This is the main frame of a small tethered quadcopter. Datum: the craft's centre at ground level, z up, y rearward, x to the right as seen from the front; left and right are meant that way throughout.

- Four motors, 180 mm out on the diagonals, feet at z 64; M3 threads 3.5 mm deep on a 16 x 19 cross, the 16 along x at front right and rear left, along y elsewhere.
- Belly unit: rim 66 x 120 at z 35, centred on y 11, 1.2 mm thick. M3 screws rise at x ±26, y -31 and 53, from seats at z 34.
- The belly's electronics pass up through the floor: 43 wide from y -43 to 68, and 59 wide from y -25.5 to 46.
- Circuit board: underside z 57.5, screws at ±50.2, ±33.2.
- Upper shell: joint at z 64. Screws on each arm 86 mm out (9 either side) and 153 mm out, and at ±45, ±13.5.
- Rain enters the arms beyond 113 mm.
- Loads: 62 N down per motor; 32 N down and 200 N up per belly screw.
- Flame-retardant; -20 to 50 °C; 2,000 a year.

Motors, belly and board all hang on this part, so one moulding that locates them all saves fitting work. At 2,000 a year it earns a mould. PC-ABS V0 gives impact strength and flame resistance.

The worst load on an arm, 62 N at 32 mm from its neck, bends the neck with about 2 N m. At the inner screws, 94 mm from the motor, that grows to 5.8 N m, but there this shell is 15 mm deep instead of 7.6 mm. With section moduli of roughly 45 and 180 mm³, this shell alone sees about 44 MPa at the neck and 32 MPa at the screws. PC-ABS yields near 55 MPa, but near 45 MPa at 50 °C, so the neck holds, on a hot day with next to nothing to spare. I keep walls to 1.2 mm, with 1.8 mm at the seam, where a 0.8 mm tongue locates the upper shell. The first mouldings must carry the 62 N at 50 °C; if a neck yields, the mould's core is cut back there for a thicker wall.

Every hole and boss draws vertically, so the mould needs no slides. Motor screws sit in recesses from below with 2.8 mm of plastic under their heads, so an M3x6 enters the motor by 3.2 mm. The belly screws get heat-set inserts, and two ribs tie each boss to the tub's wall.

The hatch follows the electronics' outline. A dam 102 mm out on each arm keeps rain from the middle. Two 5 mm drains in each arm and a 3 mm one under each motor let it out.

CAD program (build123d, mm):

```python
"""Lower shell."""

import functools
import math
from itertools import accumulate
from build123d import *

ARM, PAD_R, SEAM = 180, 20.5, 64
ARM_ANGLES = (-45, 45, 135, 225)  # front right, rear right, rear left, front left
BACK = [(0, 81), (43, 81), (165, 73), (230, 73)]  # top of the upper shell: radius, height
BELLY = [(0, 45), (55, 45), (165, 58.5), (230, 58.5)]  # underside of the lower shell
ARM_ROWS = [(63, 23.5, 9.5, 9), (74, 21, 9, 9), (88, 18.3, 8, 8.5), (103, 15.8, 7, 7.5), (120, 13.4, 6, 6.5),
            (136, 11.6, 5, 5.5), (148, 11.3, 5, 5), (157, 12.9, 4.8, 5), (165, 16, 4.5, 5)]  # along the arm, half width
PAD_INSETS = (4.2, 5)
NOSE = [(0, -61.5, 6.5, 7), (8, -60.5, 6.5, 7), (15, -58.3, 7, 7.5), (19.5, -57.2, 8, 8), (24, -58.2, 9, 9)]  # x, y
WAIST = [(56.5, -17, 9, 9), (53.8, -8.5, 7.5, 8.5), (53, 0, 7, 8.5), (53.8, 8.5, 7, 8.5), (56.5, 17, 8, 9)]
TAIL = [(41, 70, 6, 7), (36.5, 69.5, 4.5, 5), (33.5, 72.5, 3.5, 3.5), (30.5, 76.5, 3, 3), (25, 78.5, 3, 3), (13, 79, 3, 3), (0, 79, 3, 3)]
SHOULDER = [(-0.03, -0.3), (0, 0), (0.07, 0.3), (0.22, 0.58), (0.45, 0.8), (0.72, 0.93), (1, 1), (1.3, 1.06)]  # share of inset, of height
WALL, RIM, DRAFT = 1.2, 1.8, 1  # moulded wall, wall at the seam, degrees
LIP, LIP_H, LIP_PLAY = 0.8, 1.2, 0.2  # the lower shell's tongue in the upper shell's rebate; the play between any two mouldings
JOINT = SEAM + LIP_H  # where the screw bosses of both shells meet
DRAIN, RIB_DRAIN = 3, 5  # under each motor, and outboard of each rib, where rain from the vents gathers
ARM_SCREWS = [(86, -9), (86, 9), (153, 0)]  # along and across each arm
WAIST_SCREWS = (90, 27)  # spacing in x and y
TOWER_BORE, TOWER_FLOOR = 4.8, 1.6
DAM = 102
LOWER_RIB = 126
RIB = 0.9
DAM_TOP, LOWER_RIB_TOP = SEAM - 1.5, SEAM - 6.5
PILOT, CLEAR, BOSS = 1.8, 2.5, 4.6  # for 2.2 mm tapping screws
M3_CLEAR = 3.4
TUB_Z, TUB_W, TUB_L, TUB_Y, TUB_R, TUB_DRAFT = 35, 66, 120, 11, 9, 6  # belly tub at its floor
TUB_NOSE_DRAFT = 27  # its sides flare toward the nose
TUB_FLOOR, TUB_TOP = TUB_Z + WALL, 49.5
PEG_D, PEG_Z, PEGS = 2.6, TUB_Z - 1.5, (60.2, 94)  # inside the belly unit's rim, they centre it sideways; the last: spacing in x and y
SPRUE_AT, SPRUE_D = (-35.2, 9.5), 3.6  # stub of the sprue: a rib on the tub's left side
HATCH = [(22, -46.8), (22, -26.2), (30.2, -26.2), (30.2, 47), (22, 47), (22, 68.7)]  # in the tub's floor: the wired belly rises through it
TUB_RIB_AT, TUB_RIB_TOP = 2.2, 41  # two ribs tie each insert's boss to the wall
MOTOR_Z = 64
MOTOR_HOLES = [(8, 0), (-8, 0), (0, 9.5), (0, -9.5)]  # M3 on the 16 x 19 cross
MOTOR_SEAT, MOTOR_BORE = 2.8, 6.2  # plastic under the screws' heads; their recesses
FEET = (52, 84)
INSERT_D, INSERT_L, INSERT_BOSS, INSERT_Z = 4, 4, 7.4, TUB_Z - 1  # M3 heat-set inserts
ESC_Z = 57.5
ESC_SCREW = (59, 12)


def on_arm(angle, along, across=0):
    c, s = math.cos(math.radians(angle)), math.sin(math.radians(angle))
    return along * c - across * s, along * s + across * c


def grid(spacing, y=0):
    return [(i * spacing[0] / 2, y + j * spacing[1] / 2) for i in (-1, 1) for j in (-1, 1)]


def both_sides(right):
    return [*right, *[(-x, y) for x, y in right[::-1]]]


def height(profile, r):
    (r0, z0), (r1, z1) = next(pair for pair in zip(profile, profile[1:]) if r <= pair[1][0])
    return z0 + (z1 - z0) * (r - r0) / (r1 - r0)


def lean(rise, degrees):
    return rise * math.tan(math.radians(degrees))


ARMS = [Rot(0, 0, a) for a in ARM_ANGLES]
MOTORS = [Pos(*on_arm(a, ARM), MOTOR_Z) * Rot(0, 0, a + 45) for a in ARM_ANGLES]
MOTOR_SCREWS = [tuple((m * Pos(*hole)).position)[:2] for m in MOTORS for hole in MOTOR_HOLES]
SHELL_SCREWS = [on_arm(a, *spot) for a in ARM_ANGLES for spot in ARM_SCREWS] + grid(WAIST_SCREWS)
ESC_SCREWS = grid([2 * v for v in on_arm(45, ESC_SCREW[0], -ESC_SCREW[1])])
FOOT_SPOTS = grid(FEET, TUB_Y)


def post(d, tip, root, draft=DRAFT, mode=Mode.ADD):
    """A round boss or core pin from height root to height tip, d across at its tip."""
    radii = (d / 2 + lean(abs(tip - root), draft), d / 2)
    with Locations((0, 0, (tip + root) / 2)):
        if draft:
            Cone(*radii[:: 1 if tip > root else -1], abs(tip - root), mode=mode)
        else:
            Cylinder(d / 2, abs(tip - root), mode=mode)


def rounded(points, radius, z):
    with BuildSketch(Plane.XY.offset(z)) as outline:
        Polygon(*points, align=None)
        fillet(outline.vertices(), radius)
    return outline.sketch


def turned(*profile):
    """A half section for revolving about z."""
    with BuildSketch(Plane.XZ) as section:
        Polygon(*profile, align=None)
    return section.sketch


@functools.cache
def seam_line():
    """The seam's rows all round, their points and inward normals, and the run along them."""
    flank = ARM_ROWS + [(ARM + PAD_R * math.cos(math.radians(a)), PAD_R * math.sin(math.radians(a)), *PAD_INSETS) for a in (112.5, 90, 67.5, 45, 22.5)]
    arm = [(r, -w, *rest) for r, w, *rest in flank] + [(ARM + PAD_R, 0, *PAD_INSETS)] + flank[::-1]
    front, rear = ([(*on_arm(angle, r, w), *rest) for r, w, *rest in arm] for angle in ARM_ANGLES[:2])
    right = NOSE + front + WAIST + rear[:-2] + TAIL
    rows = right + [(-x, *rest) for x, *rest in right[-2:0:-1]]
    points = [Vector(x, y) for x, y, *_ in rows]
    before, after = points[-1:] + points, points[1:] + points[:1]
    inward = [Vector(0, 0, 1).cross((p - a) / (p - a).length ** 2 + (b - p) / (b - p).length ** 2).normalized() for a, p, b in zip(before, points, after)]
    return rows, points, inward, [0, *accumulate((b - a).length for a, b in zip(points, after))]


def contour(points):
    """A closed curve through one point for each row of the seam, in eight arcs that meet on the lines of symmetry."""
    rows, _, _, run = seam_line()
    knots = [k for k, (x, y, *_) in enumerate(rows) if min(abs(x), abs(y), abs(abs(x) - abs(y))) < 1e-6] + [len(rows)]
    ring = points + points[:2]
    way = lambda k: (ring[k + 1] - points[k - 1]).normalized() * (ring[k + 1] - ring[k]).length / (run[k % len(rows) + 1] - run[k % len(rows)])
    return Wire([Edge.make_spline(ring[i:j + 1], [way(i), way(j)], parameters=run[i:j + 1], scale=False) for i, j in zip(knots, knots[1:])])


@functools.cache
def hull(side, rim=0.0, wall=0.0, past=0.0):
    """The body above (1) or below (-1) the seam; with rim and wall, the room in it, which may reach past the seam."""
    rows, points, inward, _ = seam_line()
    profile = [(r, z - side * wall) for r, z in (BACK if side > 0 else BELLY)]
    insets = [row[2 if side > 0 else 3] for row in rows]
    rises = [height(profile, (p + n * i).length) - SEAM for p, n, i in zip(points, inward, insets)]
    flank = Shell.make_loft([contour([p + n * (rim + a * (i - rim)) + Vector(0, 0, SEAM + b * h) for p, n, i, h in zip(points, inward, insets, rises)])
                             for a, b in SHOULDER])
    with BuildPart() as disc:
        revolve(turned((0, SEAM - side * past), (profile[-1][0], SEAM - side * past), *profile[::-1]), Axis.Z)
    return min(disc.part.solid().split(flank, keep=Keep.ALL), key=lambda s: s.volume)


def lip(inset, high):
    _, points, inward, _ = seam_line()
    return Solid.make_loft([contour([p + n * (inset + lean(z, 3)) + Vector(0, 0, SEAM + z) for p, n in zip(points, inward)]) for z in (0, high)], ruled=True)


def arm_ribs(places, tip, root):
    """Ribs across each arm."""
    with BuildPart() as ribs:
        with BuildSketch(Plane.XZ):
            for r in places:
                foot = RIB / 2 + lean(abs(tip - root), DRAFT / 2)
                Polygon((r - RIB / 2, tip), (r + RIB / 2, tip), (r + foot, root), (r - foot, root), align=None)
        extrude(amount=ARM_ROWS[0][1], both=True)
    return [arm * rib for arm in ARMS for rib in ribs.solids()]


def tub_outline(z, inset=0.0):
    flare, nose = (lean(z - TUB_Z, angle) - inset for angle in (TUB_DRAFT, TUB_NOSE_DRAFT))
    right = [(TUB_W / 2 + nose, TUB_Y - TUB_L / 2 - flare), (TUB_W / 2 + flare, TUB_Y + TUB_L / 2 + flare)]
    return rounded(both_sides(right), TUB_R + flare, z)


@functools.cache
def lower_skin():
    with BuildPart() as tub:
        loft([tub_outline(TUB_Z), tub_outline(TUB_TOP)], ruled=True)
        with Locations(*FOOT_SPOTS):
            post(INSERT_BOSS, INSERT_Z, TUB_Z)
        with Locations(SPRUE_AT):
            post(SPRUE_D, PEG_Z, TUB_TOP)
        with Locations(*grid(PEGS, TUB_Y)):
            post(PEG_D, PEG_Z, TUB_Z, 5)
        extrude(rounded(both_sides(HATCH), 1.5, TUB_Z), 2 * WALL, taper=3, mode=Mode.SUBTRACT)
    with BuildPart() as skin:
        add(hull(-1))
        add(tub.part)
    return skin.part


@functools.cache
def lower_room():
    with BuildPart() as bosses:
        with Locations(*SHELL_SCREWS):
            post(TOWER_BORE + 2, JOINT, BELLY[0][1], DRAFT / 2)
        with Locations(*MOTOR_SCREWS):
            post(MOTOR_BORE + 2 * WALL, MOTOR_Z, BELLY[-1][1])
        with BuildSketch(Plane.XY.offset(BELLY[-1][1])):  # a ring ties each motor's four bosses
            with Locations(*[on_arm(a, ARM) for a in ARM_ANGLES]):
                Circle(MOTOR_HOLES[0][0] + WALL)
                Circle(MOTOR_HOLES[0][0], mode=Mode.SUBTRACT)
        extrude(amount=WALL + 2.5)
        with Locations(*ESC_SCREWS):
            post(BOSS, ESC_Z, BELLY[0][1], DRAFT / 2)
        with Locations(*FOOT_SPOTS):
            post(INSERT_BOSS, INSERT_Z + INSERT_L, TUB_Z)
        with BuildSketch(Plane.XY.offset(TUB_RIB_TOP)):
            with Locations(*grid((TUB_W, FEET[1]), TUB_Y)):
                with GridLocations(0, 2 * TUB_RIB_AT, 1, 2):
                    Rectangle(TUB_W - FEET[0] - INSERT_D, RIB)
        extrude(amount=TUB_Z - TUB_RIB_TOP, taper=-DRAFT)
        add(arm_ribs([DAM], DAM_TOP, BELLY[0][1]) + arm_ribs([LOWER_RIB], LOWER_RIB_TOP, BELLY[0][1]))
    with BuildPart() as room:
        add(hull(-1, RIM, WALL, LIP_H))
        loft([tub_outline(z, WALL + 0.1) for z in (TUB_FLOOR, TUB_TOP + WALL)], ruled=True)
        add(bosses.part, mode=Mode.SUBTRACT)
    return room.part


def lower_holes():
    """The holes that open downward."""
    with BuildPart() as holes:
        for r in (rib + RIB + RIB_DRAIN / 2 for rib in (DAM, LOWER_RIB)):
            with Locations(*[on_arm(a, r) for a in ARM_ANGLES]):
                post(RIB_DRAIN, height(BELLY, r) + 2 * WALL, height(BELLY, r) - WALL)
        add(lower_room(), mode=Mode.SUBTRACT)
        with Locations(*SHELL_SCREWS):
            post(TOWER_BORE, JOINT - TOWER_FLOOR, BELLY[0][1] - 1, DRAFT / 2)
            post(CLEAR, JOINT, JOINT - TOWER_FLOOR)
        with Locations(*MOTOR_SCREWS):
            post(MOTOR_BORE, MOTOR_Z - MOTOR_SEAT, BELLY[-1][1])
            post(M3_CLEAR, MOTOR_Z, MOTOR_Z - MOTOR_SEAT)
        with Locations(*[on_arm(a, ARM) for a in ARM_ANGLES]):
            post(DRAIN, BELLY[-1][1] + WALL, BELLY[-1][1])
        with Locations(*FOOT_SPOTS):
            post(INSERT_D, INSERT_Z + INSERT_L, INSERT_Z, 0)
    return holes.part


def lower_pilots():
    """The holes that open upward."""
    with BuildPart() as pilots:
        with Locations(*ESC_SCREWS):
            post(PILOT - 0.1, ESC_Z - 9, ESC_Z, DRAFT / 2)
    return pilots.part


with BuildPart() as shell:
    add(lower_skin())
    add(lip(LIP + LIP_PLAY, LIP_H))
    add(lower_room(), mode=Mode.SUBTRACT)
    add([lower_holes(), lower_pilots()], mode=Mode.SUBTRACT)

result = shell.part
```
